Floor of a walk-through air shower, lying on levelled screed between two cabinets.
- Datum: middle of the booth, on the screed. x runs across, y along the walk.
- Carries a person with a bag, 1500 N, in outdoor or cleanroom shoes. Wiped with isopropanol.
- Cabinet walls: x = ±400. M8 threads in them at z = 31, y = 0 and ±350 tie the cabinets together through this part.
- Return grilles on both walls begin at z = 50.
- Door posts, 20 x 20, stand against the walls from y = ±430 to ±450. Their capped undersides are at z = 2.2.
- Door leaves end at y = ±500. A seal on each drops between y = ±441 and ±455, down to z = 1, and should be pressed by 0.5 to 2.
- No sill.
- 120 a year.

The screed carries the load, so the sheet only has to resist wear and stay flat. I choose 2 mm stainless 304, laser cut, folded and passivated; paint would soon wear through under shoes. At 2 mm it slips under the door posts with 0.2 mm to spare and presses the door seals by 1 mm.

Each long side has a 45 mm upstand, 800 apart over the outsides, ending 5 below the grilles. The upstands are 858 long and stop 1 mm short of the door posts. The flat runs on to y = ±495 as a tongue under each door, so the seals land on steel.

The M8 bolts pass through upright slots, 9 x 15. With round holes, a small error in height would hang the sheet on the walls and leave it drumming underfoot. The slots take up an error of 3.5 mm either way between their own height and the threads', so the sheet settles on the screed before the bolts are tightened. They give no such freedom to lift it: the door posts stop it after 0.2 mm.

The model, in CadQuery:

```python
"""Floor. Stainless floor with a tongue under each door. It lies on the screed all over: the bolts' slots keep it from hanging on the walls"""

import cadquery as cq

WIDTH = 1700
DEPTH = 1000
CABINET_W = 450
WALL_X = WIDTH / 2 - CABINET_W  # the chamber's wall
END_Y = DEPTH / 2
PLATE = 2
CLEAR = {3: 3.4, 4: 4.5, 5: 5.5, 6: 6.6, 8: 9}


def row(count, pitch, middle=0):
    return [middle + (k - (count - 1) / 2) * pitch for k in range(count)]


STOP_SIZE = 20
FLOOR_UPSTAND, FLOOR_INSET, FLOOR_BOLT_Z, FLOOR_BOLTS = 45, 5, 31, row(3, 350)
FLOOR_SLOT = 15
DOOR_T = 45
SEAL_T = 5
STOP_Y = END_Y - DOOR_T - SEAL_T
WALL_RUN = 2 * (STOP_Y - STOP_SIZE - 1)  # of the chamber's wall between the door stops

x, y, fold = WALL_X - 2 * PLATE, END_Y - FLOOR_INSET, WALL_RUN / 2

flat = (
    cq.Workplane("XY")
    .box(2 * x, 2 * y, PLATE, centered=(True, True, False))
    .edges("|Z")
    .fillet(2)
)

# Section of folded sheet, inside radius of one gauge
flange = (
    cq.Workplane("XZ")
    .moveTo(x - PLATE, 0)
    .lineTo(x, 0)
    .tangentArcPoint((WALL_X, 2 * PLATE), relative=False)
    .lineTo(WALL_X, FLOOR_UPSTAND)
    .lineTo(WALL_X - PLATE, FLOOR_UPSTAND)
    .lineTo(WALL_X - PLATE, 2 * PLATE)
    .tangentArcPoint((x, PLATE), relative=False)
    .lineTo(x - PLATE, PLATE)
    .close()
    .extrude(fold, both=True)
)

slots = (
    cq.Workplane("YZ")
    .pushPoints([(u, FLOOR_BOLT_Z) for u in FLOOR_BOLTS])
    .slot2D(FLOOR_SLOT, CLEAR[8], 90)
    .extrude(WALL_X + 1, both=True)
)

floor = flat.union(flange).union(flange.mirror("YZ")).cut(slots)

result = floor
```
